- This is the upper half of a spraying drone's landing gear. It crosses under the body and runs down into a leg on each side.
- Datum: body centre on the floor, z up, sizes in mm.
- Body clamps: two, at x = ±96, each 8 long, bored 20 along x, with their axis at y = 139, z = 372.
- Lower legs: round tube 20 x 2, meeting this part end to end at (±215, 228, 167). Their line rises toward (±165, 139, 372).
- Feet: at (±253, 297, 10).
- Room over the middle: between the tank's crown at z = 356 and the body's floor at z = 388.
- Hard landing: 430 N upward at each foot.
- Wet with farm chemicals, knocked about in vans.
- 400 a year.

Clamps and lower legs both call for 20 mm round tube, so one tube bent twice makes the whole part. I use 20 x 2 mm 6061, bent in the softer T4 temper and then aged to T6, because the hardened tube may crack in the bend. Annealed tube won't do: ageing alone doesn't harden it.

The worst bending is at the clamp's outer face, 153 mm inboard of the foot: 430 x 0.153 = 66 N m. The tube's section modulus is 464 mm³, so that is 142 MPa, against about 270 for T6. The foot also lies 158 mm outboard in y. With that twist the stress may reach 190 MPa, so the gear needs a drop test.

The bend radius is 60 mm, three diameters. Each bend turns 77° and starts at x = 117, so the clamps grip straight tube. The cross run has 6 mm of air above and below. The ends are cut square to the leg for a butt weld.

The model, in build123d:

```python
"""Hoop."""

from build123d import *

LEG_D, LEG_WALL, LEG_BEND, SEAM_Z = 20, 2, 60, 167
SHOULDER, FOOT = Vector(165, 139, 372), Vector(253, 297, LEG_D / 2)
SEAM = SHOULDER + (FOOT - SHOULDER) * ((SHOULDER.Z - SEAM_Z) / (SHOULDER.Z - FOOT.Z))
HOOP = [Vector(side * p.X, p.Y, p.Z) for side, p in ((1, SEAM), (1, SHOULDER), (-1, SHOULDER), (-1, SEAM))]
corners = HOOP

with BuildPart() as tube:
    with BuildLine() as path:
        FilletPolyline(*corners, radius=LEG_BEND)
    with BuildSketch(Plane(corners[0], z_dir=corners[1] - corners[0])):
        Circle(LEG_D / 2)
        Circle(LEG_D / 2 - LEG_WALL, mode=Mode.SUBTRACT)
    sweep(path=path.wire())

result = tube.part
```
